- Keeps fingers and clothing out of a toothed steering belt near a driver's legs.
- Datum: the steering column's axis and the face of the flat steel plate that the guard stands on.
- Column pulley: 121 mm over its flanges. Motor pulley: 65 mm, its axis 266.5 mm from the column. Both reach 55 mm above the plate.
- For tensioning, the motor can move 2 mm outward and 12 mm inward.
- Four M6 cap screws hold the motor, on a 66 mm circle about its axis, at 45° to the line between the axes. Their heads, 10 mm across and 6 mm high, stand on the guard's side of the plate and move with the motor.
- The 20 mm column turns and passes out through the guard.
- The plate has two 5.5 mm holes on the line between the axes, 135 and 195 mm from the column. Screws come from the plate's far side.
- Occasional knocks from a boot; −40 °C.
- A single piece is wanted.

The guard follows the belt: two round ends, 64 and 41 mm in inner radius, joined by straight sides. That leaves 3.6 mm round the column pulley. The motor pulley has 8.6 mm, and still 6.6 mm when slid fully outward. The ceiling clears both pulleys by 2.5 mm.

The heads of the motor's screws set the radius of the small round end. With the motor slid fully outward they reach 39.4 mm from that end's centre. An inner radius of 39 mm would let them run 0.4 mm into the wall; 41 mm leaves them 1.6 mm.

For one piece a mould is out of the question, and folding sheet round two radii is slow. Printing in PA12 powder gives the closed cover directly, with 2.5 mm walls and a 4 mm round on its upper edge where legs may touch it.

The two screw holes lie between the belt's runs, so the bosses can stand inside. They are 13 mm thick and grow up into the ceiling, which also props it against a boot. Each has a 3.8 mm pilot hole, 16 mm deep, for a tapping screw. A 24 mm hole lets the column turn with 2 mm all round.

The part in build123d (millimetres):

```python
"""Belt guard. Stands on the motor plate and keeps fingers out of the steering belt."""

import math
from build123d import *

MOTOR_OFFSET = 266.5
COLUMN_D = 20
GUARD_SCREWS = ((-135, 0), (-195, 0))
GUARD_HEIGHT = 60
Z = Vector(0, 0, 1)
ADD = Mode.ADD
CUT = Mode.SUBTRACT


def polar(radius, angle):
    return radius * math.cos(math.radians(angle)), radius * math.sin(math.radians(angle))


def rounds(axis, low, high, d, spots=((0, 0),), mode=ADD):
    """Cylinders along an axis, one at each spot."""
    plane = {"x": Plane.YZ.offset(low), "y": Plane.XZ.offset(-high), "z": Plane.XY.offset(low)}[axis]
    with BuildSketch(plane) as drawn:
        with Locations(*spots):
            Circle(d / 2)
    extrude(drawn.sketch, high - low, dir=plane.z_dir, mode=mode)


def drill(axis, low, high, d, spots=((0, 0),)):
    rounds(axis, low, high, d, spots, CUT)


def wrap(wheels):
    leaves = [math.degrees(math.atan2(b[1] - a[1], b[0] - a[0]) - math.acos((r - s) / math.dist(a, b))) for (a, r), (b, s) in zip(wheels, [*wheels[1:], wheels[0]])]
    return [(Vector(c), r, leaves[k - 1] % 360, leaves[k - 1] % 360 + (leaves[k] - leaves[k - 1]) % 360) for k, (c, r) in enumerate(wheels)]


def band(runs, offset):
    """The closed line that lies offset outside the wheels."""
    on, edges = lambda run, angle: run[0] + Vector(polar(run[1] + offset, angle)), []
    for run, after in zip(runs, [*runs[1:], runs[0]]):
        edges += [Edge.make_three_point_arc(on(run, run[2]), on(run, (run[2] + run[3]) / 2), on(run, run[3])), Edge.make_line(on(run, run[3]), on(after, after[2]))]
    return Wire(edges)


runs = wrap([((0, 0), 64), ((-MOTOR_OFFSET, 0), 41)])  # the small end clears the motor's screw heads when the motor is slid outward
with BuildPart() as part:
    extrude(Face(band(runs, 2.5)), GUARD_HEIGHT, dir=Z)
    fillet(part.edges().group_by(Axis.Z)[-1], 4)
    extrude(Face(band(runs, 0)), GUARD_HEIGHT - 2.5, dir=Z, mode=CUT)
    rounds("z", 0, GUARD_HEIGHT - 2, 13, GUARD_SCREWS)
    drill("z", 0, 16, 3.8, GUARD_SCREWS)
    drill("z", 0, GUARD_HEIGHT, COLUMN_D + 4)

result = part.part
```
